Behind a servo motor's rear bearing lies a chamber with the encoder. We need its lid, 20,000 a year. Sizes run from the motor's flange face, negative to the rear.

- The chamber's bore is 50 mm and its rear face lies at z = −111.
- A step in that face, 55.2 mm across and 1.55 mm deep, holds an O-ring 50 x 2.
- Four M2.5 threads, 6.5 mm deep, lie at 30 mm radius on the diagonals.
- Inside, a board of 45.4 mm diameter ends at z = −108.7; its socket reaches −112.95. The board's carrier ends at −108.1, out to 49.8 mm diameter.
- Nothing may pass z = −130.
- The body is IP67, and the chamber may reach 95 °C.
- Service staff must be able to lift the lid off a stuck seal without harming it.

A lid with a short spigot does this in one moulding. PBT-GF30 V0 suits the warm chamber and needs no machining.

The spigot is 49.8 mm across for the 50 mm bore and reaches in 2.6 mm, ending 0.3 mm short of the board's carrier. It only centres the lid. The seal is on the face: the flange closes the 1.55 mm step over the 2 mm cord and squeezes it by 22 %, wherever the lid sits in its play.

The flange is 66 mm across and 2.5 mm thick, with four 2.9 mm holes. The inner floor lies at z = −113.8, which leaves 0.85 mm over the socket. With a 2 mm end wall the lid ends at −115.8.

Two notches in the flange's sealing side, 5 mm wide and 1 mm high, take a blade. They run in 2.5 mm from the rim and stay outside the O-ring.

CAD program (OpenSCAD, mm):

```openscad
// Encoder cover.

$fn = 180;

REAR_Z = -111;
END_Z = -115.8;
MOULDED_PLAY = 0.2;  // on a moulded diameter of about 50
CLEAR_2_5 = 2.9;
CHAMBER_D = 50;
COVER_D = 66;
COVER_FLANGE_T = 2.5;
COVER_WALL = 2;
COVER_SPIGOT_H = 2.6;
PRY_NOTCH = [5, 2.5, 1];  // width, depth and height of two notches for a blade
COVER_SCREW_R = 30;
COVER_SCREWS = [45, 135, 225, 315];
ARC_STEPS = 12;
eps = 0.01;

function unit(v) = v / norm(v);
function xy(p) = [p[0], p[1]];

// Points of an arc of radius r that rounds corner p between a and b.
function rounded(a, p, b, r) =
    let (
        u = unit(a - p),
        v = unit(b - p),
        half = acos(u * v) / 2,
        centre = p + unit(u + v) * r / sin(half),
        start = p + u * r / tan(half) - centre,
        sweep = sign(cross(-u, v)) * (180 - 2 * half)
    )
    [for (i = [0 : ARC_STEPS])
        let (t = sweep * i / ARC_STEPS)
        centre + [start[0] * cos(t) - start[1] * sin(t),
                  start[0] * sin(t) + start[1] * cos(t)]];

// A polygon; a third number rounds that corner.
module outline(points) {
    n = len(points);
    polygon([
        for (i = [0 : n - 1])
            let (p = points[i])
            each len(p) > 2
                ? rounded(xy(points[(i + n - 1) % n]), xy(p), xy(points[(i + 1) % n]), p[2])
                : [p]
    ]);
}

outside = (CHAMBER_D - MOULDED_PLAY) / 2;
lip = REAR_Z + COVER_SPIGOT_H;
flange = REAR_Z - COVER_FLANGE_T;

module cover_body() {
    // Points (radius, z) of a round piece, to be revolved about z.
    rotate_extrude()
        outline([
            [0, END_Z],
            [outside - 0.3, END_Z, 1.5],
            [outside, flange, 0.5],
            [COVER_D / 2 - 0.05, flange, 0.6],
            [COVER_D / 2, REAR_Z],
            [outside, REAR_Z],
            [outside - 0.03, lip - 0.6],
            [outside - 0.35, lip],
            [outside - COVER_WALL + 0.1, lip],
            [outside - COVER_WALL - 0.1, END_Z + COVER_WALL, 1],
            [0, END_Z + COVER_WALL]
        ]);
}

module screw_holes() {
    for (a = COVER_SCREWS)
        rotate([0, 0, a])
            translate([COVER_SCREW_R, 0, flange - eps])
                cylinder(d = CLEAR_2_5, h = COVER_FLANGE_T + 2 * eps);
}

module pry_notches() {
    width = PRY_NOTCH[0];
    depth = PRY_NOTCH[1];
    high = PRY_NOTCH[2];
    for (side = [1, -1])
        translate([-width / 2, side * COVER_D / 2 - depth, REAR_Z - high])
            cube([width, 2 * depth, high + eps]);
}

difference() {
    cover_body();
    screw_holes();
    pry_notches();
}
```
